People near a self-driving carrier should see from any side what it is about to do. Each corner of its body therefore has a light, and this part is the body that glows.

Origin at the carrier's middle, one corner shown, mm:

- Body outline: side at x 300, corner R80, end bowed R1250 to y 432. The light's face is set back 6.
- Neighbouring trim ends at y 269.85 on the side and at x 154.85 on the end.
- It stands on a ledge 24 wide; the deck's edge, 4 thick, is 15 above it. Behind that edge the deck leaves 11 free over the light, which gives screw heads room.
- M3 threads in the ledge at (287, 295) and (180, 406), reached from above with the deck off.
- A flexible LED strip, 10 high, is bonded to its back.
- Replaceable without harming the cover.
- 1,200 a year, for all four corners.

The light must wrap round the corner, so the diffuser is one piece from the side to the end, cut from acrylic. Its shape is the same at every height, so a laser cuts it from 15 mm sheet, which fills the gap, and no mould is needed.

The diffuser is 14 deep from front to back. That leaves distance for the light of separate LEDs to spread, and keeps the back on the ledge, 4 from its inner edge. The outer corner has R74 and the inner one R60, an easy bend for the LED strip, which is bonded along the back.

Two 3.4 holes take M3 screws from above, so a light comes off without breaking a cemented joint. They lie in the middle of the depth and leave 5.3 of acrylic on each side.

The section is a plain rectangle with through holes, so the part can be turned over. One shape then serves all four corners.

CAD program (CadQuery, mm):

```python
"""Light diffuser. x and y run from the carrier's middle; z = 0 is at half the light's height, 7.5 above the ledge."""

import math
import cadquery as cq

HALF_W, HALF_L, BOW_R, CORNER_R = 300, 432, 1250, 80
SHELL_Z = 309
RIM_Z = 324
BAND_IN, BAND_W, LIGHT_X, LIGHT_Y = 6, 14, 155, 270
BAND_H = RIM_Z - SHELL_Z


def sin(a):
    return math.sin(math.radians(a))


def cos(a):
    return math.cos(math.radians(a))


BOW_ANGLE = math.degrees(math.asin((HALF_W - CORNER_R) / (BOW_R - CORNER_R)))
CORNER_Y = HALF_L - BOW_R + (BOW_R - CORNER_R) * cos(BOW_ANGLE)


def plan(inset=0):
    """The +y half of the body's outline from above, drawn in by inset."""
    r = CORNER_R - inset
    x, y = HALF_W - CORNER_R + r * sin(BOW_ANGLE), CORNER_Y + r * cos(BOW_ANGLE)
    return (
        cq.Workplane("XY")
        .moveTo(HALF_W - inset, 0)
        .lineTo(HALF_W - inset, CORNER_Y)
        .tangentArcPoint((x, y), relative=False)
        .threePointArc((0, HALF_L - inset), (-x, y))
        .tangentArcPoint((-(HALF_W - inset), CORNER_Y), relative=False)
        .lineTo(-(HALF_W - inset), 0)
        .close()
    )


LIGHT_SCREWS = [(HALF_W - BAND_IN - BAND_W / 2, LIGHT_Y + 25), (LIGHT_X + 25, HALF_L - BOW_R + math.sqrt((BOW_R - BAND_IN - BAND_W / 2) ** 2 - (LIGHT_X + 25) ** 2))]


def band(inset, width, x0, y0, x1, y1):
    """The part of a strip round the body that lies within a rectangle."""
    window = cq.Workplane("XY", origin=(x0, y0, 0)).box(x1 - x0, y1 - y0, BAND_H, centered=(False, False, True))
    return (
        plan(inset).extrude(BAND_H / 2, both=True)
        .cut(plan(inset + width).extrude(BAND_H / 2, both=True))
        .intersect(window)
    )


screw_holes = cq.Workplane("XY").pushPoints(LIGHT_SCREWS).circle(3.4 / 2).extrude(BAND_H, both=True)
diffuser = band(BAND_IN, BAND_W, LIGHT_X, LIGHT_Y, HALF_L, HALF_L).cut(screw_holes)

result = diffuser
```
